In the forearm of a welding robot, two of these gears in a row carry the drive from a 27-tooth motor pinion to a 43-tooth gear on the wrist's reducer, 155 mm away, all of module 1. They run in a greased pocket 66 mm wide and 15 mm deep, where the end gears' teeth lie from 2 to 10 mm above the floor. Each turns on a 608 bearing (8 × 22 × 7 mm) that sits from 2 to 9 mm above the floor on a fixed post; the wrist gear passes 0.88 N·m at peak and turns at 3,330 rpm, backlash reaches the weld, and 2,000 are needed a year.

Pinion and wrist gear take up 13.5 and 21.5 mm of the distance, so two equal idlers must share 120 mm: 60 teeth each. Their 62 mm tips clear the pocket's sides by 2 mm.

The teeth are 8 mm wide, level with the end gears. The bearing is pressed into a bore of 21.986 mm from the floor side, up to a 1 mm lip that sets its depth.

At peak the wrist gear's teeth push with 0.88 / 0.0215 = 41 N. Both meshes push an idler the same way, so its bearing sees about 82 N, little for a 608. Tooth bending is near 12 MPa.

Accuracy therefore decides the making. I turn the blank from heat-treated 42CrMo4, grind the bearing seat, and finish-hob the teeth afterwards. They are thinned by 0.02 mm, which makes 0.04 mm of backlash a mesh with a partner cut alike.

The part in build123d (millimetres):

```python
"""J5 idler. z = 0 is its face toward the pocket's floor, 2 mm above that floor; the bearing goes in from this side."""

import math
from collections import namedtuple
from build123d import *

BEARING_PRESS = 0.014
SLOT_PLAY = (0.5, 0.01)  # of a dowel, each way along its slot and across it
PITCH = {3: 0.5, 4: 0.7, 5: 0.8, 6: 1, 8: 1.25, 10: 1.5}
CLEAR = {3: 3.4, 4: 4.5, 5: 5.5, 6: 6.6, 8: 9, 10: 11}
GLAND = (2, 1.2)  # width and depth of O-ring grooves
KEY = {8: (2, 1), 14: (5, 2.3), 19: (6, 2.8)}  # DIN 6885: width, and depth in the hub
Motor = namedtuple("Motor", "side corner length flange pilot pilot_h pcd screw cap_d cap_h shaft shoulder tip end_screw")
MOTOR_62 = Motor(62, 20, 168, 8, 50, 5, 70, 5, 76, 36, 14, 18, 30, 5)
Hollow = namedtuple("Hollow", "case_d case spigot_d pcd out_d out_from face out_pcd screw screws pilot shaft_d bore tail shaft_pcd")
WAVE32 = Hollow(115, 26, 85, 100, 142, 27, 50, 132, 5, 12, 100, 45, 36, 14, 40.5)
MODULE = 1
BACKLASH = 0.02  # of each gear: J5's three meshes lose 0.05 at the wire's tip
GEAR_WIDTH = 8
PINION_TEETH = 27  # every pinion comes out with its motor, through the motor's seat
J4_TEETH = (44, 92)
J5_IDLER_TEETH = 60
J5_GEAR_TEETH = 43
J6_IDLER_TEETH = 39
J4_PINION_WIDTH = 13
J4_GEAR_WIDTH = 10
J4_GEAR_GRIP = 18
IDLER_SEAT = 22 - BEARING_PRESS
J4_SEAL = (52, 62, 7)
TUBE_D = (21, 25)
SIDES = {"+X": (1, 0, 0), "-X": (-1, 0, 0), "+Y": (0, 1, 0), "-Y": (0, -1, 0), "+Z": (0, 0, 1), "-Z": (0, 0, -1)}


def across(axis, level):
    """The sketch plane square to an axis. Its coordinates are (y, z), (x, z) or (x, y)."""
    return {"X": Plane.YZ.offset(level), "Y": Plane.XZ.offset(-level), "Z": Plane.XY.offset(level)}[axis[-1]]


def spot(side, at, level):
    """A place on a face, with its z pointing out of that side."""
    plane = across(side, level)
    return Plane(plane.from_local_coords(at), plane.x_dir, SIDES[side]).location


def polar(radius, angle, at=(0, 0)):
    return at[0] + radius * math.cos(math.radians(angle)), at[1] + radius * math.sin(math.radians(angle))


def ring(pcd, count, start=0, at=(0, 0)):
    return [polar(pcd / 2, start + 360 * k / count, at) for k in range(count)]


def rect(u0, u1, v0, v1, radius=0):
    return [(u0, v0, radius), (u1, v0, radius), (u1, v1, radius), (u0, v1, radius)]


def outline(corners):
    """The face inside corners (u, v) or (u, v, radius)."""
    points, edges, ends = [Vector(*c[:2]) for c in corners], [], []
    for k, (here, corner) in enumerate(zip(points, corners)):
        back, on = (points[k - 1] - here).normalized(), (points[(k + 1) % len(points)] - here).normalized()
        radius, half = (corner[2] if len(corner) > 2 else 0), math.radians(back.get_angle(on)) / 2
        leg = radius / math.tan(half)
        ends.append((here + back * leg, here + (back + on).normalized() * (radius / math.sin(half) - radius) if radius else None, here + on * leg))
    for (start, middle, end), (after, _, _) in zip(ends, ends[1:] + ends[:1]):
        if middle is not None:
            edges.append(Edge.make_three_point_arc(start, middle, end))
        if (after - end).length > 1e-6:
            edges.append(Edge.make_line(end, after))
    return Face(Wire(edges))


def prism(axis, corners, start, end):
    return Solid.extrude(across(axis, start) * outline(corners), Vector(SIDES["+" + axis[-1]]) * (end - start))


def turned(profile):
    """The solid of revolution about z of corners (radius, z)."""
    return Solid.revolve(Plane.XZ * outline(profile), 360, Axis.Z)


Pocket = namedtuple("Pocket", "name corners top floor")
Bore = namedtuple("Bore", "name d top floor at lead", defaults=((0, 0), 0))  # with a lead-in chamfer it is an H7 seat
Groove = namedtuple("Groove", "name d top at")  # for an O-ring, d across outside
Drilled = namedtuple("Drilled", "name d points top depth")
Sunk = namedtuple("Sunk", "name d points top depth")
Tapped = namedtuple("Tapped", "name d points top depth fine", defaults=(0,))  # fine: the pitch, if it isn't the coarse one
Reamed = namedtuple("Reamed", "name d points top depth")
Slot = namedtuple("Slot", "name d at toward top depth")  # for a dowel that only clocks the piece: it points toward the dowel or pilot that locates it
Lead = namedtuple("Lead", "name d top floor at lead")  # a lead-in at the far end of a seat
POINT = math.tan(math.radians(20))


def turned_by(corners, angle, at=(0, 0)):
    return [(*polar(v, angle + 90, polar(u, angle, at)), *r) for u, v, *r in corners]


def slot_corners(slot):
    (half, r), (u, v) = [slot.d / 2 + play for play in SLOT_PLAY], slot.at
    return turned_by(rect(-half, half, -r, r, r), math.degrees(math.atan2(slot.toward[1] - v, slot.toward[0] - u)), slot.at)


def pitch_of(thread):
    return thread.fine or PITCH[thread.d]


def pilot_hole(hole):
    """Diameter and full depth of the drill that goes first."""
    if isinstance(hole, Tapped):
        return round(hole.d - pitch_of(hole) + 0.001, 1), hole.depth + 2 * pitch_of(hole)
    return (hole.d - 0.2, hole.depth + 1) if isinstance(hole, Reamed) else (hole.d, hole.depth)


def removed(side, cut):
    """The solids that one feature takes away."""
    if isinstance(cut, Pocket):
        return [prism(side, cut.corners, cut.floor, cut.top)]
    if isinstance(cut, Slot):
        return [prism(side, slot_corners(cut), cut.top - sum(SIDES[side]) * cut.depth, cut.top)]
    r = cut.d / 2
    if isinstance(cut, Groove):
        return [spot(side, cut.at, cut.top) * turned(rect(r - GLAND[0], r, -GLAND[1], 0))]
    if isinstance(cut, (Bore, Lead)):
        depth = abs(cut.top - cut.floor)
        mouth = [(r, -cut.lead), (r + cut.lead, 0)] if cut.lead else [(r, 0)]
        return [spot(side, cut.at, cut.top) * turned([(0, 0), (0, -depth), (r, -depth), *mouth])]
    d, depth = pilot_hole(cut)
    step = [(d / 2, -cut.depth), (r, -cut.depth)] if d < cut.d else []
    hole = turned([(0, 0), (0, -depth - (0 if isinstance(cut, Sunk) else POINT * d / 2)), (d / 2, -depth), *step, (r, 0)])
    return [spot(side, at, cut.top) * hole for at in cut.points]


def machine(cuts):
    """Takes the listed features out of the part that is being built."""
    for side, features in cuts.items():
        add([solid for cut in features for solid in removed(side, cut)], mode=Mode.SUBTRACT)


def gear_face(teeth):
    """Involute teeth of 20 degrees, the first on the x axis."""
    pitch = MODULE * teeth / 2
    base, root, tip = pitch * math.cos(math.radians(20)), pitch - 1.25 * MODULE, pitch + MODULE
    involute = lambda r: math.degrees(math.sqrt((r / base) ** 2 - 1) - math.acos(base / r))
    half = lambda r: 90 / teeth - math.degrees(BACKLASH / 2 / pitch) + involute(pitch) - involute(max(r, base))
    radii, edges = (root, pitch, tip), []
    for k in range(teeth):
        at = 360 * k / teeth
        up, down = [[polar(r, at + way * half(r)) for r in radii] for way in (-1, 1)]
        edges += [Edge.make_three_point_arc(*up), Edge.make_line(up[2], down[2]), Edge.make_three_point_arc(*down[::-1]),
                  Edge.make_line(down[0], polar(root, at + 360 / teeth - half(root)))]
    return Face(Wire(edges))


def keyed_blank(teeth, width, bore):
    tip = MODULE * (teeth / 2 + 1)
    return [(bore / 2 + 0.4, 0), (tip, 0), (tip, width), (bore / 2, width), (bore / 2, 0.4)]


def idler_blank(teeth):
    """The bore takes a 608 bearing against a lip."""
    tip = MODULE * (teeth / 2 + 1)
    return [(11.4, 0), (tip, 0), (tip, GEAR_WIDTH), (9.8, GEAR_WIDTH), (9.8, 7), (IDLER_SEAT / 2, 7), (IDLER_SEAT / 2, 0.4)]


def keyway(bore, start, end, play=0):
    width, depth = KEY[bore]
    return prism("Z", rect(0, bore / 2 + depth - 5 * play, play / 2 - width / 2, width / 2 - play / 2), start, end)


def spur_gear(teeth, blank, bore=None, cuts=None):
    with BuildPart() as gear:
        extrude(gear_face(teeth), max(z for _, z in blank), dir=(0, 0, 1), both=True)
        tip = max(r for r, _ in blank)
        add(turned([(r + (r == tip), z) for r, z in blank]), mode=Mode.INTERSECT)
        if bore:
            add(keyway(bore, 0, 20), mode=Mode.SUBTRACT)
        machine(cuts or {})
    return gear.part


J4_GEAR_TIP = MODULE * (J4_TEETH[1] / 2 + 1)
J4_GEAR_BORE = TUBE_D[1] / 2 + 0.5
J4_GEAR_RIM = -8  # the lip seal runs on this rim, and keeps bore and screws dry
GEARS = {
    "Wrist pinion": (PINION_TEETH, keyed_blank(PINION_TEETH, GEAR_WIDTH, 8), 8),
    "J5 gear": (J5_GEAR_TEETH, keyed_blank(J5_GEAR_TEETH, GEAR_WIDTH, 8), 8),
    "J4 pinion": (J4_TEETH[0], keyed_blank(J4_TEETH[0], J4_PINION_WIDTH, MOTOR_62.shaft), MOTOR_62.shaft),
    "J5 idler": (J5_IDLER_TEETH, idler_blank(J5_IDLER_TEETH)),
    "J6 idler": (J6_IDLER_TEETH, idler_blank(J6_IDLER_TEETH)),
    "J4 gear": (J4_TEETH[1], [(J4_GEAR_BORE, 0), (23.5, 0), (23.5, J4_GEAR_RIM), (J4_SEAL[0] / 2 - 0.7, J4_GEAR_RIM), (J4_SEAL[0] / 2, J4_GEAR_RIM + 1.5), (J4_SEAL[0] / 2, 0),
                              (J4_GEAR_TIP, 0), (J4_GEAR_TIP, J4_GEAR_WIDTH), (26.5, J4_GEAR_WIDTH), (26.5, J4_GEAR_GRIP + 3), (23, J4_GEAR_GRIP + 3),
                              (WAVE32.shaft_d / 2, J4_GEAR_GRIP + 2.5), (WAVE32.shaft_d / 2, J4_GEAR_GRIP), (J4_GEAR_BORE, J4_GEAR_GRIP)], None,
                {"-Z": [Drilled("to the hollow shaft", CLEAR[3], ring(WAVE32.shaft_pcd, 4), 0, J4_GEAR_GRIP + 1)]})}

result = spur_gear(*GEARS['J5 idler'])
```
